Each of a model aircraft's two control surfaces is worked by a rod from a servo arm, so 10,000 rods are needed a year. The arm is nylon, 1.5 mm thick, with a 1.6 mm hole countersunk on both faces, and swings 45° each way. From the middle of that hole, the far end's ball lies 85.5 mm away and 2.3 mm to the side of the arm's middle plane. The ball's socket is a bought link with an M1.6 × 0.35 thread, 12 mm deep, whose mouth is 21 mm short of the ball's centre. Push and pull reach 21 N. The length must be adjustable at assembly, and the rod lies in the open, in rain and wet grass.

Compression decides the diameter. Spring steel wire of 1.4 mm over 85.5 mm buckles at about π² × 190,000 × 0.19 / 85.5² = 48 N, against 21 N. It also passes the 1.6 mm hole. Stainless 301 needs no plating against the wet.

At the arm a Z bend replaces a clevis and its pin. The wire crosses the arm square and runs on past it on the far side, with a 5 mm tail that keeps it from slipping out. The step is 4.6 mm between centrelines: the arm's 1.5 mm, two bends of 1.4 mm radius and 0.15 mm of play on each face. Half of it brings the rod 2.3 mm to the side, in line with the ball. The offset bends the wire with 48 N mm, about 180 MPa.

The other end carries an M1.6 thread 12 mm long, rolled up from the 1.4 mm wire, so nothing is cut away. The link grips about 9 mm of it, which leaves turns both ways to set the length.

The part in CadQuery (millimetres):

```python
"""Pushrod. From the servo arm's hole along x; a Z bend at the arm, and an M1.6 thread for the ball link."""

from math import hypot, radians, tan
import cadquery as cq

BELLY, BACK = 1, -1  # the two faces of the wing
SPAN, LENGTH = 1019, 383
LE_SWEEP, LE_APEX = 29.25, -7.5  # the leading edges meet ahead of the rounded nose
TE_SWEEP = 12
LE_Z, LE_DIHEDRAL = 0.5, 0.45
TE_Z, TE_DIHEDRAL = 7.2, 1.4  # more than at the leading edge: washout
FLAT_Z, FLAT_DIHEDRAL = 15.5, 1.9  # the flat underside
TE_THICK = 3  # the least that beads fill
ROOT_X = 100
ROOT_CREST, TIP_CREST = -14.5, -11.5  # top of the aerofoil
BELLY_NOSE, BACK_NOSE = 0.27, 0.32  # share of the chord over which each face rises
EASE = 0.15  # how gently each face turns toward the trailing edge
REFLEX_START = 62  # ahead of the trailing edge
BODY_ROWS = (
    (0, 0, 356, 1, 240, 1),
    (10, 1, 350, 1, 238, 0.99),
    (20, 4.5, 337, 0.99, 230, 0.95),
    (30, 9.5, 322.5, 0.93, 208, 0.83),
    (40, 15, 307.5, 0.79, 172, 0.62),
    (50, 20.5, 298.5, 0.59, 138, 0.39),
    (60, 26, 293.5, 0.35, 112, 0.2),
    (70, 31.7, 291.5, 0.14, 98, 0.08),
    (80, 37.3, 291.8, 0.03, 92, 0.02),
)
NOSE_Z = 6
KEEL_Z, KEEL_NOSE, KEEL_FULL, KEEL_EASE = 35, 100, 2.3, 0.45  # depth of the belly, and its curves
HUMP_Z, HUMP_NOSE, HUMP_FULL, HUMP_END, HUMP_EASE = -34, 46, 1.75, 175, 0.8  # the hump over the battery
FAN_X = 443
ELEVON_X = (131.5, 395.5)
ELEVON_CHORD = 38.5
HINGE_SUNK = 0.3
SERVO_U, SERVO_V = 71.8, -82.4  # underside of its ears, and its output
SERVO_W = 12.2
SERVO_UP = 6.8
COLLAR_H = 4
SPLINE_H = 3
SPLINE_TOP = SERVO_UP + COLLAR_H + SPLINE_H
ARM_HOLES = (8.5, 11, 13.5)
ARM_T = 1.5
ARM_WEB = 1.2
ARM_TOP = SPLINE_TOP + ARM_WEB
SERVO_STRAP_U = 66.3
SERVO_STRAP_T = 1
ROD_D, ROD_BEND, ROD_TAIL = 1.4, 1.4, 5
ROD_M = 1.6
ROD_THREAD = 12
ROD_STEP = ARM_T / 2 + ROD_BEND + 0.15  # half the offset of the Z bend
ROD_U = SERVO_U + ARM_TOP - ARM_T / 2 + ROD_STEP
BALL_V = 2.8
BALL_W = 26
LINK_L = 21
LINK_GRIP = 9


def slope(angle):
    return tan(radians(angle))


def length(pair):
    return pair[1] - pair[0]


def leading_edge(x):
    return LE_APEX + x * slope(LE_SWEEP), LE_Z - x * slope(LE_DIHEDRAL)


def trailing_edge(x):
    """Its corner on the belly side."""
    return LENGTH - (SPAN / 2 - x) * slope(TE_SWEEP), TE_Z - x * slope(TE_DIHEDRAL)


def underside(x):
    return FLAT_Z - x * slope(FLAT_DIHEDRAL)


def contour(y, front, rear, crown, nose, full, until, ease):
    """Height of a face that rises from its front point to a crown, stays there, and runs out to its rear point."""
    rise = (1 - (1 - min((y - front[0]) / nose, 1)) ** full) ** (1 / full)
    fall = (hypot(max(y - until, 0) / (rear[0] - until), ease) - ease) / (hypot(1, ease) - ease)
    return front[1] + (crown - front[1]) * rise + (rear[1] - crown) * fall


def body_row(x):
    """The row of the centre body at x; outside the body, the plain wing's."""
    plain = (x, leading_edge(x)[0], trailing_edge(x)[0], 0, 0, 0)
    return next((row for row in BODY_ROWS if row[0] == x), plain)


def rib_ends(x):
    _, le, te, belly, _, _ = body_row(x)
    return (le, leading_edge(x)[1] + belly * (NOSE_Z - leading_edge(x)[1])), (te, trailing_edge(x)[1])


def rib_z(x, y, face):
    """Height of the belly or the back at the rib x."""
    _, le, te, belly, falls, hump = body_row(x)
    front, rear = rib_ends(x)
    if face == BELLY:
        wing = contour(y, front, rear, underside(x), BELLY_NOSE * (te - le), 2, te - REFLEX_START, EASE)
        return wing + belly * (contour(y, front, rear, KEEL_Z, KEEL_NOSE, KEEL_FULL, falls, KEEL_EASE) - wing)
    rear, nose = (te, rear[1] - TE_THICK), BACK_NOSE * (te - le)
    crest = ROOT_CREST + (TIP_CREST - ROOT_CREST) * (x - ROOT_X) / (FAN_X - ROOT_X)
    wing = contour(y, front, rear, crest, nose, 2, le + nose, EASE)
    return wing + hump * (contour(y, front, rear, HUMP_Z, HUMP_NOSE, HUMP_FULL, HUMP_END, HUMP_EASE) - wing)


def panel_z(x, y, face):
    """Height of the belly or the back on the straight panel between its two ribs."""
    hinge = trailing_edge(x)[0] - ELEVON_CHORD
    share = min((y - leading_edge(x)[0]) / (hinge - leading_edge(x)[0]), 1)
    ends = []
    for rib_x in (ROOT_X, FAN_X):
        le, te = leading_edge(rib_x)[0], trailing_edge(rib_x)[0]
        ends.append(rib_z(rib_x, le + share * (te - ELEVON_CHORD - le) + max(y - hinge, 0), face))
    return ends[0] + length(ends) * (x - ROOT_X) / (FAN_X - ROOT_X)


def along(a, b):
    """The plane at a whose x points to b and whose z is as near to the belly's as can be."""
    run = (b - a).normalized()
    return cq.Plane(origin=a, xDir=run, normal=run.cross(cq.Vector(0, 0, 1).cross(run)))


def on_back(x, y, sunk):
    return cq.Vector(x, y, panel_z(x, y, BACK) + sunk)


def on_hinge(u, v, w):
    return HINGE.toWorldCoords((u, v, w))


def belly_w(u, v):
    """Height of the underside over the hinge's plane."""
    p = on_hinge(u, v, 10)
    return HINGE.toLocalCoords(cq.Vector(p.x, p.y, panel_z(p.x, p.y, BELLY))).z


HINGE = along(*(on_back(x, trailing_edge(x)[0] - ELEVON_CHORD, HINGE_SUNK) for x in ELEVON_X))
SERVO_SKIN = belly_w(SERVO_STRAP_U, SERVO_V)
SERVO_AXIS_W = SERVO_SKIN - SERVO_STRAP_T - SERVO_W / 2
ARM_PIN = on_hinge(ROD_U - ROD_STEP, SERVO_V, SERVO_AXIS_W + ARM_HOLES[-1])
BALL = on_hinge(ROD_U, BALL_V, BALL_W)
ROD_RUN = BALL - HINGE.xDir * ROD_STEP - ARM_PIN
ROD_L = round(ROD_RUN.Length - LINK_L + LINK_GRIP, 1)

path = (
    cq.Workplane("XZ")
    .moveTo(-ROD_TAIL, -ROD_STEP)
    .lineTo(-ROD_BEND, -ROD_STEP)
    .tangentArcPoint((ROD_BEND, ROD_BEND))
    .lineTo(0, ROD_STEP - ROD_BEND)
    .tangentArcPoint((ROD_BEND, ROD_BEND))
    .lineTo(ROD_L, ROD_STEP)
)
rod = cq.Workplane("YZ", origin=(-ROD_TAIL, 0, -ROD_STEP)).circle(ROD_D / 2).sweep(path)
thread = cq.Workplane("YZ", origin=(ROD_L, 0, ROD_STEP)).circle(ROD_M / 2).extrude(-ROD_THREAD)

result = rod.union(thread)
```
